The wrist carries the gripper and is held level by a rod. Datum: the wrist axis, with the arm's middle plane.

- Forearm: an eye 6.8 thick, centred, 10 across, on an M4 screw. Behind the axis the forearm swings from 26 degrees below level to 75 above.
- Levelling rod: M4 pivot 10 ahead and 17.5 above; its near face is 8.3 to the right.
- Gripper servo: shaft down, 32.6 ahead; ears resting 11.6 below the axis; case 22.8 x 12.2, reaching 6.1 ahead of the shaft and 16.7 behind. The ear holes are 41.2 and 13.4 ahead.
- Two fingers turn on M3 screws 14 ahead and 9.75 each side, with their top faces 16.8 below.

The payload is 20 g, about 55 ahead. Keep it light, since the arm lifts it all day. 500 a year.

Most positions are given, so the work lies in joining them without blocking a screw. A flat palm, 5 thick, carries the servo in a 23.3 x 12.7 window and both finger pivots. Its underside clears the fingers by 0.2.

Two cheeks, 3.7 thick, rise from it to the wrist axis. Bosses leave the forearm 0.2 on each side. With the forearm 26 degrees below level, its lower edge still clears the palm's heel by about 1.2.

The right cheek runs up to the rod's pivot. A boss makes that eye 8.6 long, two diameters of thread for the M4 screw, which forms it in a 3.4 pilot. The boss stands over the servo's rear ear, so no driver reaches that screw from above. I put it in from below, with its head sunk 1.8 into the palm.

PLA printed on the palm needs support only under the top boss, and no mould.

The part in CadQuery (millimetres):

```python
"""Wrist."""

import math
import cadquery as cq

M2_HOLE, M3_HOLE = 2.4, 3.4
PIVOT_PILOT = 3.4
PILOT = 1.6  # for tapping screws 2.0
SIDE_PLAY = 0.2  # on each side of the eye that turns on a pivot
BOSS_R = 4.4  # the printed bosses that stand beside an eye
LEAD_IN = 0.4
SERVO_L = 22.8
SERVO_W = 12.2
SERVO_AXIS = 6.1
SERVO_MID = SERVO_AXIS - SERVO_L / 2
EAR_PITCH = 27.8
EAR_HOLES = [(SERVO_MID + way * EAR_PITCH / 2, 0) for way in (1, -1)]
SERVO_WINDOW = (SERVO_L + 0.5, SERVO_W + 0.5)
FRONT_EYE = (-10, 17.5)
FORK_GAP = 4.4
FORE_T = 6.8
FORK_BOSS = FORK_GAP - FORE_T / 2 - SIDE_PLAY
EYE_R = 5.7
TRIANGLE_LUG_Y = (4.7, 8.1)
WRIST_Y, WRIST_R, WRIST_BOSS_Y, WRIST_HEEL = TRIANGLE_LUG_Y[1], 6, -0.5, 8.8
PALM_TOP, PALM_T = -11.6, 5
PALM = [(WRIST_HEEL, WRIST_Y), (-4, WRIST_Y), (-9, 15), (-34, 15), (-40, 10.5), (-41, 6.5), (-44.5, 4)]
WRIST_BLEND = 2.5
EAR_BOLT_SEAT = 1.8
GEAR_MODULE = 1.5
PINION_TEETH = 11
SECTOR_TEETH = 17
FINGER_TEETH = 13
FINGER_X, FINGER_Y = -14, GEAR_MODULE * FINGER_TEETH / 2
GEAR_SPAN = GEAR_MODULE * (PINION_TEETH + SECTOR_TEETH) / 2
PINION_X = FINGER_X - math.sqrt(GEAR_SPAN**2 - FINGER_Y**2)


def polar(r, angle, about=(0, 0)):
    return about[0] + r * math.cos(math.radians(angle)), about[1] + r * math.sin(math.radians(angle))


def side(y):
    """An upright plane at y, with x to the right and z up."""
    return cq.Workplane("XZ", origin=(0, y, 0))


def lever(plane, a, ra, b, rb):
    """Two eyes and the tangents between them."""
    way = math.degrees(math.atan2(b[1] - a[1], b[0] - a[0]))
    spread = math.degrees(math.acos((ra - rb) / math.dist(a, b)))
    return (
        plane.moveTo(*polar(ra, way - spread, a))
        .lineTo(*polar(rb, way - spread, b))
        .threePointArc(polar(rb, way, b), polar(rb, way + spread, b))
        .lineTo(*polar(ra, way + spread, a))
        .threePointArc(polar(ra, way + 180, a), polar(ra, way - spread, a))
        .close()
    )


def cone(pivot, y, way, r1, r2, height):
    """On a pivot at y, pointing right (way 1) or left."""
    return cq.Workplane(
        obj=cq.Solid.makeCone(r1, r2, height, cq.Vector(pivot[0], y, pivot[1]), cq.Vector(0, way, 0))
    )


def pivot_bore(pivot, d, way, *mouths):
    """A pivot's hole along y. Its screw or pin comes from the right (way 1) or the left, and finds a lead-in at each mouth."""
    bore = side(0).center(*pivot).circle(d / 2).extrude(2 * WRIST_Y, both=True)
    for y in mouths:
        bore = bore.union(cone(pivot, y, -way, d / 2 + LEAD_IN, d / 2, LEAD_IN))
    return bore


FRONT_EAR, REAR_EAR = [PINION_X - x for x, _ in EAR_HOLES]

foot = PALM_TOP - PALM_T
wrist = (
    cq.Workplane("XY", origin=(0, 0, foot))
    .polyline(PALM + [(x, -y) for x, y in PALM[::-1]])
    .close()
    .moveTo(PINION_X - SERVO_MID, 0)
    .rect(*SERVO_WINDOW)
    .moveTo(FRONT_EAR, 0)
    .circle(PILOT / 2)
    .moveTo(REAR_EAR, 0)
    .circle(M2_HOLE / 2)
    .moveTo(FINGER_X, FINGER_Y)
    .circle(M3_HOLE / 2 - 0.1)
    .moveTo(FINGER_X, -FINGER_Y)
    .circle(M3_HOLE / 2 - 0.1)
    .extrude(PALM_T)
)

# the top eye stands over the rear ear, so its screw comes from below
wrist = wrist.cut(
    cq.Workplane("XY", origin=(REAR_EAR - 1.5, 0, foot)).slot2D(3 + 4.4, 4.4).extrude(EAR_BOLT_SEAT)
)

for y in (FORK_GAP, -WRIST_Y):
    cheek = (
        side(y)
        .moveTo(-WRIST_R, 0)
        .lineTo(-WRIST_R, PALM_TOP + 2)
        .lineTo(-WRIST_R - 2, PALM_TOP)
        .lineTo(WRIST_HEEL, PALM_TOP)
        .lineTo(*polar(WRIST_R, 13))
        .threePointArc((0, WRIST_R), (-WRIST_R, 0))
        .close()
        .extrude(FORK_GAP - WRIST_Y)
    )
    if y > 0:
        cheek = cheek.union(lever(side(y), (0, 0), WRIST_R, FRONT_EYE, EYE_R).extrude(FORK_GAP - WRIST_Y))
    wrist = wrist.union(cheek)

wrist = wrist.union(cone(FRONT_EYE, FORK_GAP, -1, EYE_R - 0.2, BOSS_R, FORK_GAP - WRIST_BOSS_Y))

# the boss blends into its cheek
blend = cone(FRONT_EYE, FORK_GAP, -1, BOSS_R + 2 * WRIST_BLEND, BOSS_R, WRIST_BLEND).intersect(
    lever(side(FORK_GAP), (0, 0), WRIST_R - 0.8, FRONT_EYE, EYE_R - 0.8).extrude(WRIST_BLEND)
)
wrist = wrist.union(blend)

# inside the fork, on each side of the forearm; their cones lead it in
for way in (1, -1):
    wrist = wrist.union(cone((0, 0), way * FORK_GAP, -way, BOSS_R + FORK_BOSS, BOSS_R, FORK_BOSS))

wrist = wrist.cut(
    side(0)
    .polyline([(WRIST_HEEL - 4, foot), (WRIST_HEEL, foot), (WRIST_HEEL, foot + 4.5)])
    .close()
    .extrude(WRIST_Y, both=True)
)
wrist = wrist.cut(pivot_bore((0, 0), PIVOT_PILOT, -1, -WRIST_Y, FORK_GAP - FORK_BOSS))
wrist = wrist.cut(pivot_bore(FRONT_EYE, PIVOT_PILOT, -1, WRIST_BOSS_Y))

result = wrist
```
